Fitters reach the cable pit of a substation through an opening in the aisle floor, and operators stand on its cover to work the switches. Datum: the middle of the opening, on top of the floor.

- Opening 600 (x) by 400 (y) in 3 mm plate, stiffened along its long edges.
- Joists under the floor have M8 threads at x = ±356, y = ±150, with clearance holes in the floor above them.
- Cabinets begin at y = 280.
- One operator, 1,500 N.
- An arc in the switchgear can raise the pit's pressure to about 3 kPa; the cover must stay down.
- It must lift out with two M10 eyes, and leave no open hole into the pit when they are removed.
- 300 a year.

A flat plate will do: 750 x 500 x 5 mild steel, laser-cut and painted. It laps the opening by 50 along the long edges and 75 at the ends, where it reaches the joists' threads. Six 9 mm holes take M8 screws, four at the ends and one at the middle of each long edge.

For the operator I count only a strip 300 wide over the 400 span: 1,500 x 400 / 4 = 150 N m, or 120 MPa. At 3 mm it would be over 330 MPa, past yield.

Pressure pushes up with 3 kPa x 0.24 m2 = 720 N. Held only at its ends, a plate 450 wide would bow about 4 mm at the middle of its long edges and leak a little gas there. That gas is hot and comes out at the operator's feet, so four screws are too few. Two more hold the cover at x = 0, y = ±230, and it is 500 wide to take them. Half the span bows a sixteenth as much, about 0.25 mm. Even if these two bore all the pressure, 360 N each is little for an M8.

They thread into the 50 x 50 x 5 angles that stiffen the opening, whose flanges lie under the floor from y = ±205 to ±255. I ask the angles' designer for an M8 thread at the middle of each flange, and the floor's designer for a 9 mm hole above each.

The M10 threads sit at x = ±322, outside the opening, so the floor closes them from below. The corners are rounded to 10. The plate weighs about 15 kg.

The model, in build123d:

```python
"""Manhole cover. It laps the floor all round and is screwed to the joists, and to the angles along the opening, against an arc's pressure in the pit. The two tapped holes take lifting eyes."""

from build123d import *

def grid(us, vs):
    return [(u, v) for u in us for v in vs]


def row(count, pitch, middle=0):
    return [middle + (k - (count - 1) / 2) * pitch for k in range(count)]


def shifted(points, du, dv):
    return [(u + du, v + dv) for u, v in points]


CLEAR = {4: 4.5, 5: 5.5, 6: 6.6, 8: 9, 10: 11, 12: 13.5, 16: 17.5}
CUT = Mode.SUBTRACT
LENGTH = 4600
CORNER_FRONT = 90
WIDE_LEAF = 790
LEFT_LEAF = 550
RIGHT_LEAF = 380
SWITCH_OPENING = LEFT_LEAF + 2 * WIDE_LEAF + RIGHT_LEAF
SWITCH_X = -LENGTH / 2 + CORNER_FRONT + SWITCH_OPENING / 2
MANHOLE = (600, 400)
MANHOLE_Y = -990
MANHOLE_T = 5
MANHOLE_LAP = 50
MANHOLE_EYE_X = 322
MANHOLE_EDGE_YS = row(2, 460)  # screws at the middle of the long edges, into the angles
BAY = 750
FOOT_X = BAY / 2 - 19
MANHOLE_SCREW_YS = row(2, 300, MANHOLE_Y)
MANHOLE_SCREWS = grid(row(2, 2 * FOOT_X, SWITCH_X), MANHOLE_SCREW_YS)


def rectangles(places, width, height, radius=0):
    with BuildSketch() as sketch:
        with Locations(*places):
            RectangleRounded(width, height, radius) if radius else Rectangle(width, height)
    return sketch.sketch


def circles(places, diameter):
    with BuildSketch() as sketch:
        with Locations(*places):
            Circle(diameter / 2)
    return sketch.sketch


def prism(sketch, axis, start, end, mode=Mode.ADD):
    """Extrudes a sketch along X (drawn in y, z), Y (drawn in x, z) or Z (drawn in x, y)."""
    low, high = sorted((start, end))
    plane = {"X": Plane.YZ.offset(low), "Y": Plane.XZ.offset(-high), "Z": Plane.XY.offset(low)}[axis]
    extrude(plane.location * sketch, high - low, dir=plane.z_dir, mode=mode)


def holes(diameter, axis, start, end, places=((0, 0),)):
    prism(circles(places, diameter), axis, start, end, CUT)


def plate(width, height, thickness, radius=0, hole=0, places=()):
    with BuildPart() as part:
        prism(rectangles([(0, 0)], width, height, radius), "Z", 0, thickness)
        if hole:
            holes(hole, "Z", 0, thickness, places)
    return part.part


with BuildPart() as part:
    add(plate(BAY, MANHOLE[1] + 2 * MANHOLE_LAP, MANHOLE_T, 10, CLEAR[8], shifted(MANHOLE_SCREWS, -SWITCH_X, -MANHOLE_Y)))
    holes(CLEAR[8], "Z", 0, MANHOLE_T, grid([0], MANHOLE_EDGE_YS))
    holes(10, "Z", 0, MANHOLE_T, grid(row(2, 2 * MANHOLE_EYE_X), [0]))

result = part.part
```
